- Front shell of the handheld controller with which a therapist runs a walking exoskeleton; 100 a year.
- Datum: centre of the back plate's inner face; x toward the user, y across, z up, mm.
- Back plate: 190×78, corner radius 10; tapping screws 2.9×9.5 come through it at (±88,±27) and enter 7.1.
- Touchscreen module: 114×69×7, its 111.4×63.4 glass standing 1.7 above the frame. It is glued in from behind.
- Keypad module: 43×47×4, glued in from behind. Six keys stand 3.5 above it; from the centre key they are at (0,0) 11 mm, (±14,0), (0,14) and (0,−14) 10 mm, (15,17) 8 mm.
- Lead: M8 gland in one end, with a nut 11 across flats inside.
- Held in one hand, wiped down, sometimes dropped. Indoors.

Screen and keys sit side by side, so that one hand can hold the case while the other works it. The screen window is centred 26 mm to one side and the keys 62 mm to the other.

I print the shell in PA12 powder. It is tough enough for a handheld case, and there is no mould to pay for. The shell is 15 mm deep, 17 mm over the rim round the keys, with 2.5 mm sides, a 2 mm front and 3 mm rounding where it is held.

The 2 mm front suits both modules. The glass ends 0.3 mm below the surface, so in a fall on a flat floor the rim and case land before it. The keys stand 1.5 mm out, and a shallow 52 mm dish round them, whose edge cuts across the 8 mm key's hole, lets a finger find them without looking. But dropped or laid face down, a case with the dish alone lands on its keys, and one pressed that way could set the wearer moving. So a rim runs round the dish, 2 mm high, 55 mm inside and 59 mm outside. It stands 0.5 mm above the keys, and keeps a flat floor or table off them. Key holes have 0.6 mm of clearance on diameter.

Inside, 13 mm of depth just passes the gland nut, which is 12.7 mm over its corners. Four 7.5 mm bosses with 2.3 mm holes take the screws.

The part in FreeCAD (millimetres):

```python
"""Controller case. x = 0 is the back plate's outer face, 5 mm behind the datum, so the shell runs from x = 5 to 20, and the rim round its keys to 22."""

import FreeCAD as App
import Part
from FreeCAD import Vector

CONTROLLER = (20, 190, 78)
SCREEN, SCREEN_Y, KEYS_Y = (112, 64), -26, 62
GLAND_THREAD = 8
GLAND_X = 11.5
KEY_DISH = (52, 0.6)
KEY_RIM = (55, 59, 2)   # inside, outside, height: 0.5 above the keys, so that the case can't land on them
CONTROLLER_SCREWS = [(y, z) for y in (-88, 88) for z in (-27, 27)]
KEYS = [(11, 0, 6), (10, -14, 6), (10, 14, 6), (10, 0, 20), (10, 0, -8), (8, 15, 23)]


def centred(w, h, r, x0, x1, y=0):
    """A block from x0 to x1, centred on (y, 0), with its corners rounded."""
    block = Part.makeBox(x1 - x0, w, h, Vector(x0, y - w / 2, -h / 2))
    corners = [e for e in block.Edges if abs(e.Vertexes[0].X - e.Vertexes[1].X) > 1e-6]
    return block.makeFillet(r, corners)


def disc(d, y, z, x0, x1):
    """A cylinder from x0 to x1, centred on (y, z)."""
    return Part.makeCylinder(d / 2, x1 - x0, Vector(x0, y, z), Vector(1, 0, 0))


t, w, h = CONTROLLER
part = centred(w, h, 10, 5, t)
part = part.makeFillet(3, [e for e in part.Edges if e.CenterOfMass.x > t - 1e-3])
part = part.cut(centred(w - 5, h - 5, 7.5, 5, t - 2))
for y, z in CONTROLLER_SCREWS:
    part = part.fuse(disc(7.5, y, z, 5, t - 1))
    part = part.cut(disc(2.3, y, z, 5, 15))
part = part.cut(centred(*SCREEN, 2, t - 2, t, SCREEN_Y))
for d, y, z in KEYS:
    part = part.cut(disc(d + 0.6, KEYS_Y + y, z, t - 2, t))
part = part.cut(disc(KEY_DISH[0], KEYS_Y, KEYS[0][2], t - KEY_DISH[1], t))
inside, outside, rise = KEY_RIM
rim = disc(outside, KEYS_Y, KEYS[0][2], t, t + rise).cut(disc(inside, KEYS_Y, KEYS[0][2], t, t + rise))
part = part.fuse(rim)
part = part.cut(Part.makeCylinder((GLAND_THREAD + 0.2) / 2, 4, Vector(GLAND_X, w / 2 - 4, 0), Vector(0, 1, 0)))

result = part.removeSplitter()
Part.show(result)
```
